A winding machine works on levelling feet and is rolled into place on casters. This part sits under a corner leg and holds both.

- Leg: 45 x 45 x 2.5 mm steel tube where two 45 mm wide rails meet, all with the same underside. Datum: the outer corner, with x and y along the rails.
- Foot: M16, on the leg's axis at 22.5, 22.5. Its disc is 90 mm across.
- Caster: M12 stem, 12 mm long. The wheel is 48 x 30 mm with 3 mm bevels; its axle is 49 mm below the caster's seat and 10 mm off the stem. It must swivel clear of the foot.
- On its feet the machine has its rails 97 mm above the floor, and the wheel must hang free.
- A floor sheet lies 4 mm above the rails' underside.
- This part may not stick out past the rails' outer faces.
- One wheel may carry 2,680 N.
- 240 a year; one in six gets no caster.

The swivelling wheel sets the layout. It sweeps 36 mm round its stem and the foot's disc needs 45 mm, together 81 mm. I put the caster's hole at 68, 92, which is 83 mm from the foot's. That takes a plate 115 mm square, flush with the rails' outer faces, with its free corner cut off.

At 12 mm thick, the plate takes the stem's whole thread, and the stem ends flush, below the floor sheet. The wheel then hangs 97 - 12 - 49 - 24 = 12 mm above the floor.

The wheel can stand 23 + 10 = 33 mm from the nearer rail. If only a strip 46 mm wide carried it, the stress would be 2,680 x 33 / (46 x 12² / 6) = 80 N/mm², a third of what S235 bears before it yields.

S235 also welds well to the leg. The plate is cut by laser, tapped M16 and M12, and painted with the base.

The part in CadQuery (millimetres):

```python
"""Caster plate."""

import cadquery as cq

TUBE = 45
FOOT_PLATE = 115
FOOT_PLATE_T = 12
CASTER_INSET = (68, 92)
CASTER_STEM = 12

result = (
    cq.Workplane("XY")
    .polyline([
        (0, 0),
        (FOOT_PLATE, 0),
        (FOOT_PLATE, FOOT_PLATE - 30),
        (FOOT_PLATE - 30, FOOT_PLATE),
        (0, FOOT_PLATE),
    ])
    .close()
    .extrude(-FOOT_PLATE_T)
    .edges("|Z")
    .fillet(2)
    .faces(">Z")
    .workplane(origin=(0, 0, 0))
    .pushPoints([(TUBE / 2, TUBE / 2)])
    .hole(16)  # M16 foot
    .pushPoints([CASTER_INSET])
    .hole(CASTER_STEM)  # M12 caster
)
```
